We need the drive-end shield of a 180 mm square servo motor. It holds the front bearing and bolts the motor to its machine. All depths count backward from the mounting face.

- Machine: recess for a 114.3 h7 pilot, 4 mm deep; four M12 on a 200 mm circle, on the diagonals.
- Housing: end face at 18 mm, bore 165 H7 with a lead-in for an O-ring of 2 mm cord; M6 threads, seen from the machine, at (80, 50), (-50, 80), (-80, -50), (50, -80).
- Bearing 40 x 80 x 18 from 11 to 29 mm; a wave washer fills 8 to 11 mm.
- Lip seal 62 x 7 on the 40 mm shaft, its inner side at 5 mm.
- Winding: radius 54 to 71 mm, from 24 mm on; keep 5 mm clear.

The bearing brings 2355 N across the shaft, turning at 2000 rpm. Spray outside, up to 100 °C. 5,000 a year.

Bearing, seal and pilot must share one axis, so the part is a casting on which those three faces are turned. I choose gravity die casting in A356: the 18 mm flange and the bearing boss are thick, and slow filling leaves them sound.

The spigot, 164.96 mm across and 8 mm long, and the bearing seat are turned in one set-up. The shield is then held by that spigot for the pilot and the seal bore. An O-ring groove 2.8 mm wide and 1.5 mm deep runs round the spigot.

Between boss and rim the web is only about 5 mm thick. Eight radial ribs on its back carry the bearing load outward. They end 16 mm behind the face, 8 mm short of the winding.

The M6 heads must not touch the machine, so they sit in counterbores 8.5 mm deep, 2.5 mm below the face. The M12 holes are 13.5 mm.

The model, in build123d:

```python
"""Front shield. The mounting face is z = 0 and z points to the machine, so depths behind the face are negative."""

import math
from build123d import *

SHIELD_STOCK = 1
SLIP = 0.04  # play of a spigot in its bore
LEAD_IN = 0.8
BLEND = 1.5  # inside corners of die castings
FRAME = 180
FLANGE_T, FLANGE_CORNER, FLANGE_ROUND = 18, 15, 6
BOLT_CIRCLE = 200
BOLT_HOLE = 13.5
PILOT_D, PILOT_HIGH = 114.3, 3.2
STATOR_SEAT_D = 165
TIE_AT = (80, 50)
TIE_HOLE, TIE_SINK_D = 6.6, 11
SPIGOT_LONG = 8
RING_GROOVE_W = 2.8
RING_GROOVE_DEEP = 1.5
RING_FROM = 2.5
SHIELD_RIBS, SHIELD_RIB_W = 8, 5
SHIELD_DRAFT = 1
FRONT_BEARING = (40, 80, 18)  # 6208: bore, outside, width
SEAL_D = 62
SEAL_FLOOR_Z, WAVE_SEAT_Z, NOSE_Z, FRONT_BOSS_Z = -5, -8, 2.5, -30
SHAFT_WAY_D = 46
FRONT_SINK = 8.5


def polar(r, angle):
    return r * math.cos(math.radians(angle)), r * math.sin(math.radians(angle))


def pinwheel(x, y):
    return [(x, y), (-y, x), (-x, -y), (y, -x)]


def lean(depth, angle):
    return depth * math.tan(math.radians(angle))


BOLTS = pinwheel(*polar(BOLT_CIRCLE / 2, 45))
TIES = pinwheel(*TIE_AT)
PORTS = pinwheel(*TIE_AT[::-1])  # four blind pockets, cored in the flange's back


def outline(points, plane=Plane.XY):
    """A closed outline; a third number rounds that corner."""
    with BuildSketch(plane) as sketch:
        Polygon(*[p[:2] for p in points], align=None)
        for x, y, radius in (p for p in points if len(p) > 2):
            fillet(sketch.vertices().sort_by_distance((x, y))[0], radius)
    return sketch.sketch


def half_section(points):
    """Radius and height of a round piece, to be revolved about z."""
    return outline(points, Plane.XZ)


def band(inner, outer, low, high):
    return half_section([(inner, low), (outer, low), (outer, high), (inner, high)])


def core_pin(d, start, end, draft=2):
    """A cored hole, d across at its mouth."""
    with BuildPart() as pin:
        revolve(half_section([(0, start), (d / 2, start), (d / 2 - lean(abs(end - start), draft), end, BLEND), (0, end)]), Axis.Z)
    return pin.part


def spigot_swarf(d, face, way, length, groove_deep=RING_GROOVE_DEEP):
    """What the lathe takes off a shield's face and spigot, with the O-ring's groove; way: +1 or -1 along z."""
    r, groove = (d - SLIP) / 2, d / 2 - groove_deep
    rise = [(FRAME, 0), (r, 0), (r, RING_FROM), (groove, RING_FROM), (groove, RING_FROM + RING_GROOVE_W), (r, RING_FROM + RING_GROOVE_W),
            (r, length - LEAD_IN), (r - LEAD_IN, length), (r - 7, length), (r - 7, length + 3), (FRAME, length + 3)]
    return half_section([(x, face + way * h) for x, h in rise])


def shield_ribs(inner, outer, floor, top, count, start=0):
    """Radial ribs of a die casting, from the height floor to top."""
    with BuildPart() as ribs:
        with BuildSketch(Plane.XY.offset(floor)):
            with PolarLocations((inner + outer) / 2, count, start):
                Rectangle(outer - inner, SHIELD_RIB_W)
        extrude(amount=top - floor, taper=3)
    return ribs.part


def front_shield_casting():
    """The flange as it leaves the die, its middle still closed."""
    s, half, cut = SHIELD_STOCK, FRAME / 2, FRAME / 2 - FLANGE_CORNER
    back, end, boss, pilot, nose = -FLANGE_T - s, -FLANGE_T - SPIGOT_LONG - s, FRONT_BOSS_Z - s, PILOT_HIGH + s, NOSE_Z + s
    with BuildPart() as casting:
        corners = [(*p, FLANGE_ROUND) for pair in zip(pinwheel(half, cut), pinwheel(cut, half)) for p in pair]
        extrude(outline(corners, Plane.XY.offset(back)), amount=s - back, taper=SHIELD_DRAFT)
        revolve(band(0, 80, back, s), Axis.Z, mode=Mode.SUBTRACT)
        # seal boss, recess, pilot, spigot, web and bearing boss
        revolve(half_section([(22, WAVE_SEAT_Z - s), (21.5, -3, BLEND), (0, -3), (0, nose), (35.5, nose), (36, -3, BLEND),
                              (52, -3, BLEND), (52.5, pilot), (58, pilot), (58.2, s, BLEND), (86, s), (86, back), (83.7, back, BLEND), (83.3, end), (78, end),
                              (77.2, -5, 3), (60, -5, 3), (55, -8, 3), (46.5, -8, 3), (45.5, boss), (39.3, boss), (38.4, WAVE_SEAT_Z - s, BLEND)]), Axis.Z)
        add(shield_ribs(43, 80, -4, -16, SHIELD_RIBS, 22.5))
        add(shield_ribs(34, 55, -4, 1, 4, 45))
        with Locations(*PORTS):
            add(core_pin(TIE_SINK_D, back, -5), mode=Mode.SUBTRACT)
    return casting.part


pilot, seal, way, seat = PILOT_D / 2, SEAL_D / 2, SHAFT_WAY_D / 2, FRONT_BEARING[1] / 2
with BuildPart() as shield:
    add(front_shield_casting())
    revolve(spigot_swarf(STATOR_SEAT_D, -FLANGE_T, -1, SPIGOT_LONG), Axis.Z, mode=Mode.SUBTRACT)
    # mounting face and pilot, seal bore, bearing seat
    revolve(half_section([(0, 6), (FRAME, 6), (FRAME, 0), (pilot, 0), (pilot, PILOT_HIGH - 0.5), (pilot - 0.5, PILOT_HIGH), (45, PILOT_HIGH), (45, NOSE_Z),
                          (seal + 0.3, NOSE_Z), (seal, NOSE_Z - 1), (seal, SEAL_FLOOR_Z), (way, SEAL_FLOOR_Z), (way, WAVE_SEAT_Z), (seat, WAVE_SEAT_Z),
                          (seat, FRONT_BOSS_Z + LEAD_IN), (seat + LEAD_IN, FRONT_BOSS_Z), (50, FRONT_BOSS_Z), (50, FRONT_BOSS_Z - 2), (0, FRONT_BOSS_Z - 2)]),
            Axis.Z, mode=Mode.SUBTRACT)
    with Locations(*BOLTS):
        Hole(BOLT_HOLE / 2)
    with Locations(*TIES):
        CounterBoreHole(TIE_HOLE / 2, TIE_SINK_D / 2, FRONT_SINK)

result = shield.part
```
